Between a swivel drum and an air cylinder sits one flange, which brings air to both ends of the cylinder. Datum: the drum's face, z forward, y up.

- Drum: 107 mm across, with a 49.9 mm pilot 5.4 mm long, M5 threads at radius 46.5 every 90° from the top, and a 4 mm dowel at (17.8, -43).
- A 42 mm bearing in the pilot ends at z = 5.5. Its outer ring must be kept in without being clamped.
- A turning shaft, 34 mm from z = 5.5 to 11.5 and then narrower, needs a 34 x 2 O-ring. The room behind that ring is vented at (-5.6, 22.8), into an open sensor slot in the barrel.
- Barrel: 74 mm across flats, face at z = 19.5, with a 37.16 x 3 mm spigot, a 37 x 1.5 O-ring, M6 threads at (±27, ±27), a duct at (-20.5, 14.3) with its own O-ring sunk in the barrel's face, and a dowel at (20.5, 14.3).
- Two G1/8 ports on the upper side. One feeds the room round the shaft, the other the duct.
- 8 bar; landing pulls with 2.5 kN. 1,500 a year.

Nearly every face that matters is round and on one axis, so I turn the flange from 6061 bar and drill it afterwards. It fills the 19.5 mm between drum and barrel, which just takes the ports' 15 mm spot faces. The ports stand 25° to each side of the top.

The bearing's stop lies at z = 5.6, 0.1 mm clear of the ring, and its 38.5 mm opening touches only the outer ring. The O-ring's groove runs from z = 7.3 to 9.9. One port's 3 mm duct is therefore set 2.5 mm forward of the port's middle, so that it opens in front of the groove. From the other port a drill goes straight down to meet the barrel's duct.

The M6 heads sink into the rear face, which the drum then covers. The M5 heads sink into the front face, outside the barrel. So the barrel is screwed on first, and the pair can still be taken off the drum. The dowel hole toward the barrel has 0.1 mm of play, since the spigot does the centring.

CAD program (CadQuery, mm):

```python
"""Port flange."""

from math import cos, radians, sin, tan
import cadquery as cq

FLANGE_X = 56.5
BARREL_X = 76
DRILL_POINT = tan(radians(20))  # height of a 140 degree point over its radius
SCREWS = {5: (4.2, 5.5, 10, 0.8), 6: (5, 6.6, 11, 1)}
DOWEL_D = 4
DOWEL_DEPTH = 5.5
DOWEL_EDGE = 0.4
DOWEL_RUN_OUT = 0.7  # drilled beyond the reamer
DOWEL_PLAY = 0.1  # toward the barrel: its spigot centres the flange, and the dowel only clocks it
FRONT_BEARING = (30, 42, 10)  # 3806, two rows in angular contact: takes the blow of the stroke back
FRONT_BEARING_X = 52
FRONT_SEAT_X = FRONT_BEARING_X + FRONT_BEARING[2]
FRONT_SHOULDER_D = 38.5  # housing and flange touch the front bearing's outer ring only
BEARING_PLAY = 0.1


def section(origin, *rows):
    """Rows (diameter, station, edge) as seen from a piece's own origin."""
    return [(d, round(x - origin, 3), edge[0] if edge else 0) for d, x, *edge in rows]


def polar(radius, angle):
    """A place at that angle from the top, toward +x."""
    return radius * sin(radians(angle)), radius * cos(radians(angle))


DRUM_D = 107
BOLT_R = 46.5
FLANGE_BOLTS = [polar(BOLT_R, a) for a in (0, 90, 180, 270)]
HEAD_DEPTH = {5: 5.5, 6: 6.8}
FLANGE_DOWEL = polar(BOLT_R, 157.5)
PORT_D = 9.73
PORT_DRILL = 8.8
PORT_FACE_D, PORT_FACE_R, PORT_MOUTH = 15, 52.5, 10.5
PORT_THREAD, PORT_DEPTH = 8, 9.6
CYLINDER_PORT_X, CYLINDER_PORT_ANGLE = 67, 25
DUCT_D = 3
SHORT_DUCT_OFFSET = 2.5  # from the middle of its port, to pass the nose's O-ring
DUCT = (-20.5, 14.3)  # the long duct to the front chamber
PILOT_D = 50
LAND_D = 34
NOSE_GLAND_X, TURNING_GLAND, TURNING_DEPTH, TURNING_GAP = 63.8, 2.6, 1.65, 0.1  # for the O-rings 34 x 2
NOSE_GLAND_D, NOSE_BORE = LAND_D + 2 * TURNING_DEPTH, LAND_D + 2 * TURNING_GAP
SPIGOT_SEAT_D = 37.2
REBATE_D = 41
REBATE = 1.15
VENT, VENT_D = (-5.6, 22.8), 2  # from the front bearing's room, between two seals, into a sensor slot
FLANGE_OUT = section(FLANGE_X, (DRUM_D, FLANGE_X, 0.3), (DRUM_D, BARREL_X, 0.3))
FLANGE_IN = section(FLANGE_X, (PILOT_D, FLANGE_X, 0.4), (PILOT_D, FRONT_SEAT_X + BEARING_PLAY), (FRONT_SHOULDER_D, FRONT_SEAT_X + BEARING_PLAY),
                    (FRONT_SHOULDER_D, 62.6), (NOSE_BORE, 62.6, 0.3), (NOSE_BORE, NOSE_GLAND_X), (NOSE_GLAND_D, NOSE_GLAND_X),
                    (NOSE_GLAND_D, NOSE_GLAND_X + TURNING_GLAND), (NOSE_BORE, NOSE_GLAND_X + TURNING_GLAND), (NOSE_BORE, 67.6),
                    (SPIGOT_SEAT_D, 67.6), (SPIGOT_SEAT_D, BARREL_X - REBATE, 0.2), (REBATE_D, BARREL_X - REBATE), (REBATE_D, BARREL_X))
TIE = 27
TIES = [(TIE, TIE), (-TIE, TIE), (-TIE, -TIE), (TIE, -TIE)]
BARREL_DOWEL = (-DUCT[0], DUCT[1])
BARREL_DUCT_D = 4


def turned(points):
    """The solid of revolution about z with that half section."""
    return cq.Workplane("XZ").polyline(points).close().revolve(360, (0, 0, 0), (0, 1, 0))


def half_section(outside, inside):
    """The outline of a turned piece, with its chamfers."""
    rows = outside + inside[::-1]
    corners = [cq.Vector(d / 2, z) for d, z, _ in rows]
    points = []
    for i, (_, _, edge) in enumerate(rows):
        corner = corners[i]
        if edge:
            for neighbour in (corners[i - 1], corners[(i + 1) % len(corners)]):
                p = corner + (neighbour - corner).normalized() * edge
                points.append((p.x, p.y))
        else:
            points.append((corner.x, corner.y))
    return points


def drilled(*steps, point=True, edge=0):
    """What the drills take out of a blind hole, from z = 0 down: (diameter, depth) for each step.

    The edge is a 45 degree countersink at the mouth.
    """
    rows, top = [(0, 0)], edge
    if edge:
        rows.append((steps[0][0] / 2 + edge, 0))
    for d, depth in steps:
        rows += [(d / 2, -top), (d / 2, -depth)]
        top = depth
    return turned(rows + [(0, -top - point * DRILL_POINT * steps[-1][0] / 2)])


def front_face(z):
    return cq.Plane((0, 0, z), xDir=(1, 0, 0), normal=(0, 0, 1))


def rear_face(z):
    """The plane at z, looking rearward; see from_rear for places on it."""
    return cq.Plane((0, 0, z), xDir=(1, 0, 0), normal=(0, 0, -1))


def from_rear(*places):
    return [(x, -y) for x, y in places]


def port_plane(angle, z):
    """The floor of a port's spot face."""
    return cq.Plane((*polar(PORT_FACE_R, angle), z), xDir=(0, 0, 1), normal=(*polar(1, angle), 0))


def port():
    """A G1/8 port with its spot face and countersink."""
    hole = drilled((PORT_D, PORT_THREAD), (PORT_DRILL, PORT_DEPTH), edge=(PORT_MOUTH - PORT_D) / 2)
    return hole.union(cq.Workplane("XY").circle(PORT_FACE_D / 2).extrude(2))


def dowel_hole(depth=DOWEL_DEPTH, play=0):
    d = DOWEL_D + play
    return drilled((d, depth), (d - 0.2, depth + DOWEL_RUN_OUT), edge=DOWEL_EDGE)


def screw_seat(size, through):
    """Counterbore and clearance hole for a socket screw."""
    return drilled((SCREWS[size][2], HEAD_DEPTH[size]), (SCREWS[size][1], through), point=False)


def placed(tool, plane, *places):
    """Copies of a tool at places on a plane, or one at its origin."""
    shape = tool.val()
    return cq.Workplane(plane).pushPoints(places or [(0, 0)]).eachpoint(lambda loc: shape.moved(loc), True)


length, port_z = BARREL_X - FLANGE_X, CYLINDER_PORT_X - FLANGE_X
front, rear = front_face(length), rear_face(0)

flange = turned(half_section(FLANGE_OUT, FLANGE_IN))
for side in (1, -1):
    flange = flange.cut(placed(port(), port_plane(side * CYLINDER_PORT_ANGLE, port_z)))

# short duct to the rear chamber
short_duct = drilled((DUCT_D, PORT_FACE_R - SPIGOT_SEAT_D / 2 + 0.5))
flange = flange.cut(placed(short_duct, port_plane(CYLINDER_PORT_ANGLE, port_z + SHORT_DUCT_OFFSET)))

# down to the long duct
cross_duct = drilled((DUCT_D, PORT_FACE_R - PORT_THREAD - DUCT[1]))
cross_plane = cq.Plane((DUCT[0], PORT_FACE_R - PORT_THREAD, port_z), xDir=(1, 0, 0), normal=(0, 1, 0))
flange = flange.cut(placed(cross_duct, cross_plane))

flange = (
    flange
    .cut(placed(drilled((BARREL_DUCT_D, length - port_z + DUCT_D / 2 + 0.5)), front, DUCT))
    .cut(placed(screw_seat(5, length), front, *FLANGE_BOLTS))
    .cut(placed(drilled((VENT_D, BARREL_X - FRONT_SEAT_X), point=False), front, VENT))
    .cut(placed(dowel_hole(play=DOWEL_PLAY), front, BARREL_DOWEL))
    .cut(placed(screw_seat(6, length), rear, *TIES))
    .cut(placed(dowel_hole(), rear, *from_rear(FLANGE_DOWEL)))
)

result = flange
```
